Closes one end of a horizontal steam generator and carries its heater and level probe.

- Datum: the generator's axis. The body is a stainless tube, 114.3 mm outside with a 3 mm wall, welded to this part all round.
- Heater: screws in from outside with a G1 thread 12 mm long, centred 20 mm below the axis. It seals with a washer under its 46 mm head and weighs 650 g. It scales up and must be replaceable with a spanner.
- Level probe: G1/4 thread 10 mm long, centred 28 mm above the axis, with a 19 mm head and its own washer.
- Pressure: up to 2.7 bar gauge from inside.
- Boiling water and steam at about 140 °C; salts concentrate in the water.
- Quantity: 300 a year.

This is a pressure cover whose thickness is set by a thread. Bending under pressure is only about 1.24 × 0.27 × 54² / 10² = 10 MPa in a plain 10 mm disc, perhaps double that beside a hole. The G1 thread has a pitch of 2.309 mm, so 10 mm gives just over four turns. A 3 mm plate would be left with little more than one, too few for a heater that is taken out and refitted.

I cut the disc by laser from 10 mm 316L plate, the grade that lasts longer in concentrating salts, and then machine both threads. Its faces stay flat, so the sealing washers seat directly on it.

It is 120.3 mm across, which leaves a 3 mm step round the tube for a fillet weld as deep as the tube's wall.

With the two centres 48 mm apart, 25 mm of plate remains between the holes and 15.5 mm between the heads.

CAD program (FreeCAD, mm):

```python
"""Heater flange."""

import FreeCAD as App
import Part
from FreeCAD import Vector

G14 = (13.16, 1.337)
G1 = (33.25, 2.309)
BOILER_D = 114.3
BOILER_END = 10
HEATER_DZ, LEVEL_DZ = -20, 28


def bore(body, places, d, depth):
    """Holes in the body, reaching depth to both sides of each place."""
    for x, y in places:
        body = body.cut(Part.makeCylinder(d / 2, 2 * depth, Vector(x, y, -depth)))
    return body


def make_boiler_end():
    return Part.makeCylinder((BOILER_D + 6) / 2, BOILER_END)


p = make_boiler_end()
p = bore(p, [(0, HEATER_DZ)], G1[0], BOILER_END)
p = bore(p, [(0, LEVEL_DZ)], G14[0], BOILER_END)

result = p
Part.show(result)
```
